We need the driven belt pulley of a door operator, which is also one face of its slipping clutch. It runs on an oil-filled bush, 19.1 outside and 19 long.

Measure from its back face, where a 33 washer presses. The 4L belt runs centred at 12. At 22 a friction ring of 102 outside diameter presses on the front with 870 N, bearing only outside diameter 72. The motor turns a 54 pulley at 1,725 rpm, and ours should turn at about 490; the belt's cords run 2.5 below each rim. The wall is 101.5 from the axis.

If the door jams, the clutch slips at 13 N m for up to 60 s. Yearly need: 3,000.

Speed fixes the diameter: (54 − 5) / (178 − 5) × 1,725 = 489 rpm, so the rim is 178, and 12.5 remains to the wall.

The pulley is a solid disc, 22 thick, turned from 6082 aluminium. A blank of 180 × 24 loses only about a fifth to chips. The 36° groove is 11 deep, with radii of 1 at its root.

Both faces are flat and turned square to the bore: the front for the friction ring, the back for the washer. A die-casting with walls of about 4 would save a kilogram, but it couldn't take the heat of a jam.

Slipping makes 13 N m × 51 rad/s = 0.66 kW, or 40 kJ in 60 s. Spread through about 0.3 kg of aluminium, that is a rise of some 140 K. From 20 °C such a casting would reach about 160 °C, which burns a hand and is too hot for the bush's oil and for the rubber belt, good for about 100 °C. A full run of the door lasts some 45 s, so a shorter timer won't do.

The solid disc weighs 1.3 kg. At 0.9 kJ/kg K the same 40 kJ warms it by 34 K, to about 54 °C. The belt and the oil stand that, and a brief touch doesn't burn.

The model, in CadQuery:

```python
"""Clutch pulley."""

from math import radians, tan
import cadquery as cq

BELT_X = -124
BELT_TOP = 12.7
GROOVE_ANGLE = 18
PULLEY_D = 178
GROOVE_DEPTH = 11
IDLER_SEAT = 19.05
PULLEY_X = -112
PULLEY_HUB = 22


def outline(*corners):
    """A polygon; a corner with a third number is rounded by it."""
    points = [c[:2] for c in corners]
    sketch = cq.Sketch().polygon(points + points[:1])
    for c in corners:
        if len(c) == 3:
            corner = cq.selectors.NearestToPointSelector((c[0], c[1], 0))
            sketch = sketch.vertices(corner).fillet(c[2]).reset()
    return sketch


def turned(*corners):
    """A round piece from its half section, as (radius, z)."""
    return cq.Workplane("XZ").placeSketch(outline(*corners)).revolve(360, (0, 0, 0), (0, 1, 0))


def vee(depth):
    """Half the width of the belt's groove at a depth."""
    return BELT_TOP / 2 - depth * tan(radians(GROOVE_ANGLE))


rim, mid, face = PULLEY_D / 2, PULLEY_X - BELT_X, PULLEY_HUB
root = rim - GROOVE_DEPTH
result = turned(  # solid, to soak up the heat of a slipping clutch
    (IDLER_SEAT / 2, 0), (rim, 0), (rim, mid - vee(0)), (root, mid - vee(GROOVE_DEPTH), 1),
    (root, mid + vee(GROOVE_DEPTH), 1), (rim, mid + vee(0)), (rim, face), (IDLER_SEAT / 2, face),
)
```
